A chiller's controller reads the coolant's temperature with a bought probe. The probe must be replaceable without draining the tank, so it needs a dry pocket that reaches up into the liquid. Heights are from the underside of the tank's floor.

- Floor: 1 mm stainless 304, hole 13.2 mm, with 96 mm of liquid above it.
- Probe: 6 mm diameter, 35 mm from the seat of its hexagon to its tip, with an M8 × 1.25 thread 7 mm long below the seat. The hexagon is 12 mm across flats and 5 mm high.
- Insulation under the floor is 20 mm thick, with a 16 mm hole; the hexagon should lie inside it.
- The cooling coil leaves a radius of 15 mm free round the axis.
- Water or glycol mixture, -15 °C to room temperature. No leak is acceptable, as mains wiring lies below.
- 1,000 a year.

The pocket is turned from solid 304 bar and drilled from below only, so its wetted end has no seam that could leak. 304 welds to the floor and withstands the coolant.

A 6.8 mm drill suits both jobs: it clears the 6 mm probe and is the tapping size for M8. The thread is 9 mm deep for the probe's 7 mm. From the mouth the bore runs 36 mm at full diameter, so the 35 mm probe seats on its hexagon and not on its tip.

In the liquid the stem is 9 mm across. Its wall is 1.1 mm, thin enough to follow the coolant's temperature, and about 2 mm of metal close the end.

Under the floor a 16 mm boss gives the thread its metal and a shoulder to weld against. It is 10 mm long, so the probe's 5 mm hexagon still lies within the 20 mm insulation. A 13 mm spigot centres the part in the floor.

The part in FreeCAD (millimetres):

```python
"""Sensor well."""

import FreeCAD as App
import Part
from FreeCAD import Vector

STAINLESS = 1
BOSS_D = 16
SPIGOT_D = 13
WELL_D, WELL_H, WELL_BORE, WELL_DEPTH, WELL_BOSS = 9, 30, 6.8, 26, 10
PROBE_THREAD = 8
WELL_TAP = 9


def turned(profile):
    """A profile of (radius, height) revolved about the z axis."""
    points = [Vector(radius, 0, height) for radius, height in profile]
    face = Part.Face(Part.makePolygon(points + points[:1]))
    return face.revolve(Vector(0, 0, 0), Vector(0, 0, 1), 360)


def boss(length):
    """Shoulder and spigot by which a fitting is welded into the tank's floor."""
    return [(BOSS_D / 2, -length), (BOSS_D / 2, 0), (SPIGOT_D / 2, 0), (SPIGOT_D / 2, STAINLESS)]


WELL = [*boss(WELL_BOSS), (WELL_D / 2, STAINLESS), (WELL_D / 2, WELL_H - 1), (WELL_D / 2 - 1, WELL_H)]

r, tapped, step = WELL_BORE / 2, PROBE_THREAD / 2, WELL_TAP - WELL_BOSS  # M8 for the probe

result = turned([(r, step), (tapped, step), (tapped, -WELL_BOSS), *WELL, (0, WELL_H), (0, WELL_DEPTH + 0.6 * r), (r, WELL_DEPTH)])
Part.show(result)
```
